- The shaft carries a plastic crank at each end and moves the legs on both sides of a hopping toy in phase.
- Datum: the middle of the shaft. The cranks' hubs grip it from 9 to 15 mm on either side. A clutch dog is pressed on between 2.6 and 9 mm on one side. A gear with a 3.6 mm round bore runs loose on it, from 1.6 mm on the dog's side to 7.4 mm on the other.
- The clutch slips at 0.075 N m, and one crank may have to take all of it. At mid-stroke that puts 25 N on a crank pin, 18 mm from the datum; the bearing's centre is at 11.5 mm. A hard push on the standing toy puts about 40 N on each pin, without torque.
- The cranks must not turn on the shaft or creep off it. The clutch's spring pushes the crank on the gear's side outward, and the dog against the other crank, with 8 N, and up to 9.6 N as the clutch slips.
- 133 rpm, greased, 100,000 a year.

Both cranks must stay in phase, so the shaft is a hexagon, 3 mm over its flats, which holds their angle without a key. Its corners measure 3.46 mm and run freely in the loose gear's 3.6 mm bore. The hexagon would also take a crank 60° out of phase, so a fixture must line up both pins while the second crank is pressed on.

Drawn S235 hexagon bar comes in this shape. It only has to be sawn to 30 mm, then faced, chamfered and grooved at each end in a lathe. An acetal bar of this size would twist about 5° between dog and far crank at 0.075 N m, and the legs would fall out of step.

Two grooves near each end, 1 mm wide and 2.8 mm across, let the cranks' plastic set into them and stop creep. The hubs' bores are 0.08 mm narrower than the hexagon, so the plastic can spring back 0.04 mm into each groove. In a hub's two grooves that gives 0.8 mm² of edge, on which the spring's 9.6 N comes to 12 MPa; acetal yields at about 65. The grooves are also the weakest sections. Torsion there is at most 17 MPa, and bending, 40 N × 6.5 mm, at most 121 MPa, about half the steel's 235. A 45° chamfer leads the cranks on.

The model, in FreeCAD:

```python
"""Crank shaft."""

import math

import FreeCAD as App
import Part
from FreeCAD import Vector

SHAFT_AF = 3
SHAFT_LONG = 30
SHAFT_GROOVES, GROOVE_WIDE, GROOVE_D, SHAFT_LEAD = (1.8, 3.8), 1, 2.8, 0.5  # from each end; the crank's acetal sets into them


corner = SHAFT_AF / 2 / math.cos(math.radians(30))
points = [
    Vector(corner * math.cos(math.radians(60 * i)), corner * math.sin(math.radians(60 * i)), -SHAFT_LONG / 2)
    for i in range(6)
]
hexagon = Part.Face(Part.makePolygon(points + points[:1]))
shaft = hexagon.extrude(Vector(0, 0, SHAFT_LONG))

for way in (1, -1):
    end, tip = Vector(0, 0, way * SHAFT_LONG / 2), SHAFT_AF / 2 - SHAFT_LEAD / 2
    inward = Vector(0, 0, -way)
    lead = Part.makeCylinder(SHAFT_AF, 1, end, inward).cut(Part.makeCone(tip, tip + 1, 1, end, inward))
    shaft = shaft.cut(lead)
    for start in SHAFT_GROOVES:
        base = end + inward * start
        groove = Part.makeCylinder(SHAFT_AF, GROOVE_WIDE, base, inward).cut(
            Part.makeCylinder(GROOVE_D / 2, GROOVE_WIDE, base, inward)
        )
        shaft = shaft.cut(groove)

result = shaft.removeSplitter()
Part.show(result)
```
